Our sample rack takes 150 mm tubes, but many users have 100 mm ones, which would sink out of reach. We need a removable floor that lies on the rack's lowest shelf and lifts the short tubes.

Datum: the shelf's top face, its centreline and its rear edge. Tubes are 16 mm in diameter with round ends, in 4 columns 20 mm apart and 13 rows 19.5 mm apart, the first row 14 mm from the rear. The shelf has 16.8 mm holes there. Side sheets stand from 50 to 51.5 mm either side of the centreline. Each has a slot from 7.7 to 254.3 mm from the rear, reaching 1.85 mm above the shelf. Posts of 4 mm stand at 4.5 and 258 mm. The user takes the rack off the machine and draws the floor out to the left by hand. Full tubes weigh at most 20 N together. Spilt solvent is wiped up with ethanol. Yearly need: 100.

The shelf carries the weight, so this can be a flat sheet: 1.5 mm stainless 304, laser cut. It leaves 0.35 mm under the top of the slots and bears solvents and wiping.

It is 246 mm long, from 8 to 254 mm, which gives 0.3 mm at each end of the slots and clears both rows of posts. On the right it ends flush with the side sheet. On the left it stands 3 mm proud, as an edge to pull. The laser leaves its edges sharp, and they could cut the hand that pulls or wipes it. So after cutting, the outline is broken by 0.3 mm on both faces and the holes are deburred.

Under each tube is a 7 mm hole. The round end of a 16 mm tube sinks 0.8 mm into it and centres itself, while the tube cannot drop through into the 16.8 mm hole below. The outer corners have a 2 mm radius, so that they find the slots.

The part in FreeCAD (millimetres):

```python
"""Raised floor."""

import FreeCAD as App
import Part
from FreeCAD import Vector

SKIN = 1.5
EDGE_BREAK = 0.3
PITCH = 20
SEAT_HOLE = 7
COLUMNS = [PITCH * (i - 1.5) for i in range(4)]
RACK_W = 100
SAMPLE_ROWS = [-14 - 19.5 * i for i in range(13)]
RAISED_FLOOR_Y = -254, -8


def block(xs, ys, zs, radius=0):
    box = Part.makeBox(xs[1] - xs[0], ys[1] - ys[0], zs[1] - zs[0], Vector(xs[0], ys[0], zs[0]))
    if not radius:
        return box
    middle = sum(zs) / 2
    uprights = [e for e in box.Edges if abs(e.CenterOfMass.z - middle) < 1e-6]
    return box.makeFillet(radius, uprights)


def rounds(d, span, places=((0, 0),)):
    """A cylinder at each place, over a span of its z axis."""
    return [Part.makeCylinder(d / 2, span[1] - span[0], Vector(x, y, span[0])) for x, y in places]


def grid(xs, ys):
    return [(x, y) for x in xs for y in ys]


floor = block((-RACK_W / 2 - SKIN - 3, RACK_W / 2 + SKIN), RAISED_FLOOR_Y, (0, SKIN), 2)
rims = [e for e in floor.Edges if abs(e.CenterOfMass.z - SKIN / 2) > 1e-6]
floor = floor.makeChamfer(EDGE_BREAK, rims)  # for the hand that pulls or wipes it; the holes are only deburred
floor = floor.cut(rounds(SEAT_HOLE, (0, SKIN), grid(COLUMNS, SAMPLE_ROWS)))

result = floor
Part.show(result)
```
